Behind the crane's shoulder a fixed toothed sector lies open. Weed and fingers must stay out of it, from the cradle down to just below the shoulder pin's height.

Datum is the pin's axis, x toward the boom, z up. The teeth are 60 wide and reach a radius of 270. A 20 mm head plate stands in their mid-plane. Its rear edge will be cut to your inner face, so it can carry you, but not above about z 125.

Two things to clear:
- The cradle's flat underside. With the boom fully raised it lies 222 from the pin, square to a line at 99° from x.
- A hose block on the head plate, from x −352 to −292 and from z −45 to +25.

No load except a boot or a branch. It is outdoors. 12 a year.

This is a strip of sheet that follows the back of the sector. I use 5 mm S235, laser cut and rolled, welded along the head plate's edge. It stands free over its first 82, where the plate cannot reach, and there a boot sets the thickness. A man of 80 kg on the end puts 555 N square to the slope: 555 × 82 / (80 × 5² / 6) = 137 MPa, against a yield of 235. Sheet of 3 mm would reach 379 MPa and stay bent.

The width is 80, which covers the teeth with 10 to spare on each side.

It keeps weed and fingers out only from behind. The sides are open: the gap to the tooth tips grows from 10 at the upper end to about 100 at the pin's height, and a hand fits in. When the boom comes down, the teeth above the upper end lie bare too, and no fixed strip can cover them, because the cradle sweeps there. So nobody may be within reach while the boom moves: the station's fence, whose gate switch stops the crane, must be shut.

Weed gets in by the same ways, and the rack then presses it into the teeth. So they must be cleared at each inspection, with the boom right down, where they lie bare, and the main switch locked off.

So the need to keep weed and fingers out is not met, and a fixed strip cannot meet it. On one side the hose block and its hoses stand where a side plate would go, and the teeth above would still lie bare. The lead engineer must decide: rely on the shut fence and the clearing, or have room made for side plates and for a cover that moves with the cradle.

The upper end is at x −219.4, z 182.4. There the inner face passes the tooth tips by about 10, and the end stays 7.5 under the cradle when the boom is fully up. From there the strip runs down and back at 45° for 183. It then turns to the vertical on an inside radius of 90 and ends after 30 more, at z −44.

That bend carries it round the hose block with about 10 of clearance. A roll of this radius also leaves no sharp fold to collect weed.

CAD program (FreeCAD, mm):

```python
"""Gear guard, drawn lying flat. The origin is on the outer face at the upper end, in mid-width: x -219.4, z 182.4 from the pin.
Here x runs down the strip and z points toward the teeth."""

import math
import FreeCAD as App
import Part
from FreeCAD import Vector

guard_t = 5  # its free upper end bears a boot
guard_w = 80
guard_legs = [(183, 45, 90), (30, 0, 0)]


def polar(r, degrees):
    return Vector(r * math.cos(math.radians(degrees)), 0, r * math.sin(math.radians(degrees)))


def run(legs, start=(0, 0), heading=0):
    """The edges of a line of straights and bends, and its end: (straight, angle, radius), left turns positive."""
    at, edges = Vector(start[0], 0, start[1]), []
    for straight, angle, r in legs:
        if straight:
            end = at + polar(straight, heading)
            edges.append(Part.LineSegment(at, end).toShape())
            at = end
        if angle:
            side = math.copysign(90, angle)
            centre = at + polar(r, heading + side)
            middle, end = [centre + polar(r, heading - side + angle * f) for f in (0.5, 1)]
            edges.append(Part.Arc(at, middle, end).toShape())
            at, heading = end, heading + angle
    return edges, at


def folded(legs, t):
    """The section, in x and z, of a sheet that lies on z = 0 and folds up."""
    outer, outer_end = run([(s, a, r + t) for s, a, r in legs])
    inner, inner_end = run(legs, (0, t))
    end = Part.LineSegment(outer_end, inner_end).toShape()
    start = Part.LineSegment(Vector(0, 0, t), Vector(0, 0, 0)).toShape()
    return Part.Face(Part.Wire([*outer, end, *reversed(inner), start]))


section = folded(guard_legs, guard_t).translated(Vector(0, -guard_w / 2, 0))

result = section.extrude(Vector(0, guard_w, 0))
Part.show(result)
```
